A hollow shaft carries the slow tool drive's torque, 40 N m and 64 at peak, forward through another motor to the tool ring. z = 0 is the gear cup's mounting face, plus toward the tool.

- Gear cup: boss z = -2.5 to 0, 20 mm bore, twelve M3 screws on 26 mm.
- Motor shaft and hub round it: 17 mm bore, z = 3.7 to 50.5.
- A separate bearing seat of 32 mm bore, 3 mm long, fits round this part at z = 0 to 3.
- Front bearings: two 15 × 21 × 4, z = 63.2 to 71.2.
- Tool ring: 13 mm hexagonal bore, z = 71.5 to 84.5. A nut, M10 × 0.75, z = 84.5 to 89, holds it on against 130 N.
- Inside: a turning 6 mm shaft, with its 6 × 13 × 5 bearing at z = -2.5 to 2.5.

Dry; four a year.

The surrounding bore of 17 mm and the 6 mm shaft inside set the wall. I make the tube 16.4 mm outside, 0.3 mm clear, and 7 mm inside.

The hexagon is the weakest place in torsion. It is 12.9 mm across flats, for 0.1 mm of play, and sees about 105 MPa at 40 N m and 170 at 64. A plain 303 would yield in shear near 140 MPa. 420 bar, bought quenched and tempered to 600 MPa, holds about twice the peak and can still be turned.

At the back, a 31.98 mm flange, 3 mm thick, has twelve tapped M3 holes for the gear cup. A 19.98 mm pilot centres the cup, and the inner shaft's bearing sits inside it.

In front, a 15.01 mm journal takes the two bearings against the 16.4 mm shoulder. The flats are milled on the end of the same journal. The thread's relief leaves a wall of only 0.9 mm, but it carries no drive torque: 130 N over 22 mm² is 6 MPa, which leaves room for the nut's own pull.

The model, in FreeCAD:

```python
"""Tool tube. The gear cup's mounting face, z = 0 in the brief, lies at z = 8.5 here; plus is toward the tool in both."""

import math
import FreeCAD as App
import Part
from FreeCAD import Vector

CLOSE = 0.02
K5 = 0.01
LEAD = 0.4
SHIM_T = 0.3
TUBE_RACE_BORE = 15
TUBE_RACE_WIDTH = 4
SHAFT_REAR_RACE_OUTSIDE = 13
SHAFT_REAR_RACE_WIDTH = 5
SMALL_GEAR_BOSS_T = 2.5  # size 20, screwed through every second hole of its ring
SMALL_GEAR_BORE = 20
SMALL_GEAR_BOSS_CIRCLE = 26
SMALL_GEAR_SCREW = 3
BOSS_BOLTS = 12
SLOW_FACE = 8.5
NOSE_FLOOR = 79
TUBE_HEX = 13
TUBE_HEX_Z = 79.8
TUBE_LEAD = 1.2
TUBE_SHOULDER = 16.4
TUBE_WAY = 7
TUBE_FLANGE_D = 32
TUBE_FLANGE_T = 3
NUT_SEAT = 93
NUT_L = 4.5
NUT_THREAD = 10
NUT_RELIEF_D = 8.8
NUT_RELIEF = 1.3
HEX_PLAY = 0.1
UP = Vector(0, 0, 1)


def polar(r, angle, z):
    return Vector(r * math.cos(math.radians(angle)), r * math.sin(math.radians(angle)), z)


def circle(d, count, z, start=0):
    return [polar(d / 2, start + 360 * k / count, z) for k in range(count)]


HUB_FRONT = NOSE_FLOOR + 1
SHAFT_REAR_Z = SLOW_FACE - SMALL_GEAR_BOSS_T
TUBE_RACE_Z = HUB_FRONT - SHIM_T - 2 * TUBE_RACE_WIDTH
TUBE_FLANGE_FRONT = SLOW_FACE + TUBE_FLANGE_T
TUBE_HEX_END = NUT_SEAT - 0.3


def outline(*corners):
    """A half section in the XZ plane from (diameter, z) or (diameter, z, chamfer)."""
    spots, points = [Vector(c[0] / 2, 0, c[1]) for c in corners], []
    for k, (corner, spot) in enumerate(zip(corners, spots)):
        if len(corner) > 2:
            for other in (spots[k - 1], spots[(k + 1) % len(spots)]):
                points.append(spot + (other - spot).normalize() * corner[2])
        else:
            points.append(spot)
    return Part.Face(Part.makePolygon(points + points[:1]))


def hexagon(flats, z0, z1):
    points = circle(flats / math.cos(math.radians(30)), 6, z0)
    return Part.Face(Part.makePolygon(points + points[:1])).extrude(UP * (z1 - z0))


def flats(shaft, across, z0, z1):
    """Mills a hexagon on a shaft's end."""
    return shaft.cut(hexagon(3 * across, z0, z1).cut(hexagon(across - HEX_PLAY, z0, z1)))


def tube_section():
    """The tool tube runs in two bearings behind the tool ring and, 65 further back, in one round its flange."""
    pilot, grip = SMALL_GEAR_BORE - CLOSE, SHAFT_REAR_RACE_OUTSIDE - K5
    journal, flange = TUBE_RACE_BORE + K5, TUBE_FLANGE_D - CLOSE
    seat = SHAFT_REAR_Z + SHAFT_REAR_RACE_WIDTH
    run_out, front = TUBE_HEX_END + NUT_RELIEF, NUT_SEAT + NUT_L
    return outline((grip, SHAFT_REAR_Z, 0.3), (pilot, SHAFT_REAR_Z, LEAD), (pilot, SLOW_FACE), (flange, SLOW_FACE, 0.3),
                   (flange, TUBE_FLANGE_FRONT, 0.3), (TUBE_SHOULDER, TUBE_FLANGE_FRONT), (TUBE_SHOULDER, TUBE_RACE_Z), (journal, TUBE_RACE_Z), (journal, TUBE_HEX_END, TUBE_LEAD),
                   (NUT_RELIEF_D, TUBE_HEX_END), (NUT_RELIEF_D, run_out), (NUT_THREAD, run_out), (NUT_THREAD, front, 0.5), (TUBE_WAY, front),
                   (TUBE_WAY, seat + 0.5), (11, seat + 0.5), (11, seat), (grip, seat))


tube = tube_section().revolve(Vector(0, 0, 0), UP, 360)
tube = flats(tube, TUBE_HEX, TUBE_HEX_Z, TUBE_HEX_END)
# tapped through the flange, each thread at its major diameter
tube = tube.cut([Part.makeCylinder(SMALL_GEAR_SCREW / 2, TUBE_FLANGE_T + 2, p, UP)
                 for p in circle(SMALL_GEAR_BOSS_CIRCLE, BOSS_BOLTS, SLOW_FACE - 1)])

result = tube
Part.show(result)
```
